Between the two side plates of a bench press, 52 mm apart, a rolled steel strip 1.5 mm thick and 51 mm wide closes the rounded nose of the head, and it needs a backing inside so that a hand cannot push it in. The strip's inner face passes 8.1 mm from the axis of a 9 mm hole in the left plate, which is 10 mm thick; the right plate goes on last and has no hole there. Allow for 200 N anywhere across the strip, about two thirds of the weight of a 30 kg press, indoors, and for 300 pieces a year.

Only the left plate offers a hole, so the backing is a stub that stands out from that plate on one M8 screw.

It is 51 mm long. That backs the strip to within 0.5 mm of its right edge and still ends 1 mm short of the right plate, which therefore closes without touching it. At 14 mm diameter its surface lies 1.1 mm behind the strip: the cover goes on freely, and meets the stub when pushed.

The worst push is at the free end: 200 N x 51 mm = 10.2 N m, or about 55 N/mm² at the chamfered and tapped root. Plain steel carries that easily.

The outside is bright bar as bought, so the lathe only faces, chamfers and taps it. The thread is 13 mm deep, for the 10 mm of an M8 x 20 screw that passes the plate. Free-cutting steel 11SMnPb30 taps cleanly, and zinc plating protects it.

The model, in CadQuery:

```python
"""Nose stub. Backs the nose of the head cover."""

from math import radians, tan
import cadquery as cq

G18, G14 = 9.73, 13.157  # ISO 228 G1/8 and G1/4
PITCH = {3: 0.5, 4: 0.7, 5: 0.8, 6: 1, 8: 1.25, 10: 1.5, 12: 1.75, G18: 0.907, G14: 1.337}
EDGE = 0.5
GAP = 52
STUB_D = 14
SPACER_THREAD_L = 13


def core_size(d, pitch=None):
    return round(d - (pitch or PITCH[d]) + 0.01, 1)


def tap(d, depth, pitch=None):
    """Blind threads; the core hole runs three pitches further."""
    pitch = pitch or PITCH[d]
    core_r = core_size(d, pitch) / 2
    core_depth = depth + 3 * pitch
    return (
        cq.Workplane("XZ")
        .polyline([
            (0, 0),
            (d / 2, 0),
            (d / 2, depth),
            (core_r, depth),
            (core_r, core_depth),
            (0, core_depth + core_r / tan(radians(118 / 2))),
        ])
        .close()
        .revolve(360, (0, 0), (0, 1))
    )


stub = (
    cq.Workplane("XY")
    .circle(STUB_D / 2)
    .extrude(GAP - 1)
    .edges("%CIRCLE")
    .chamfer(EDGE)
    .cut(tap(8, SPACER_THREAD_L))
)

result = stub
```
